A bottle-collecting craft carries its catch on a low shelf. At the aft end the shelf's cross bar hangs between two uprights, one on each side; design the upright.

Heights are from the top face of the base rail on which it stands.
- Base rail: 20 × 20 mm slotted aluminium, slots for M5 nuts.
- Shelf cross bar: the same profile, centre line at 191 mm, butting against the upright's inner face.
- Corner brackets for 20 mm slotted profile, 28 × 28 mm, are to be used at both joints.
- An upper rail passes overhead at 460 mm.
- Load: basket and catch weigh 60 N, and may all lie at the aft end, so 30 N on each upright.
- Salt spray. Two a year.

Thirty newtons is very little for any metal section, so the joints decide. The corner brackets need a slot on the foot's side and another on the inner face. The same 20 × 20 slotted profile in 6063 has one on every face, and lets the shelf's height be set at assembly.

The post is sawn to 310 mm with square ends and needs no holes. Its top stands 109 mm above the cross bar and 150 mm below the upper rail. The end edges are broken by 0.3 mm for the hands that reach into the basket, and the post is painted black. With no left or right, one length serves both sides.

The model, in FreeCAD:

```python
"""Shelf post."""

import math

import FreeCAD as App
import Part
from FreeCAD import Vector

RAIL = 20
HALF = RAIL / 2
SLOT, LIP, SLOT_WIDE, SLOT_KNEE, SLOT_DEEP, SLOT_FLOOR = 6.2, 1.8, 11, 3.4, 6.1, 5.6
CORE, RAIL_CORNER = 4.2, 1
EDGE_BREAK = 0.3  # deburred all round each sawn end
BASE_Z = 14
BASE_TOP = BASE_Z + HALF
SHELF_POST_TOP = 334


def rail_outline(size):
    h = size / 2
    flat = h - RAIL_CORNER
    mid = flat + RAIL_CORNER * math.sqrt(0.5)
    half_slot = [(h, SLOT / 2), (h - LIP, SLOT / 2), (h - LIP, SLOT_WIDE / 2), (h - SLOT_KNEE, SLOT_WIDE / 2), (h - SLOT_DEEP, SLOT_FLOOR / 2)]
    face = [(h, -flat)] + [(x, -y) for x, y in half_slot] + half_slot[::-1]
    corner = [(h, flat), (mid, mid), (flat, h)]
    edges = []
    for c, s in ((1, 0), (0, 1), (-1, 0), (0, -1)):
        points = [Vector(c * x - s * y, s * x + c * y, 0) for x, y in face + corner]
        edges += Part.makePolygon(points[:-2]).Edges
        edges.append(Part.Arc(*points[-3:]).toShape())
    return Part.Wire(edges)


length = SHELF_POST_TOP - BASE_TOP
post = Part.Face(rail_outline(RAIL)).extrude(Vector(0, 0, length))
end_edges = [e for e in post.Edges if e.CenterOfMass.z < 0.01 or e.CenterOfMass.z > length - 0.01]
post = post.makeChamfer(EDGE_BREAK, end_edges)

result = post.cut(Part.makeCylinder(CORE / 2, length))
Part.show(result)
```
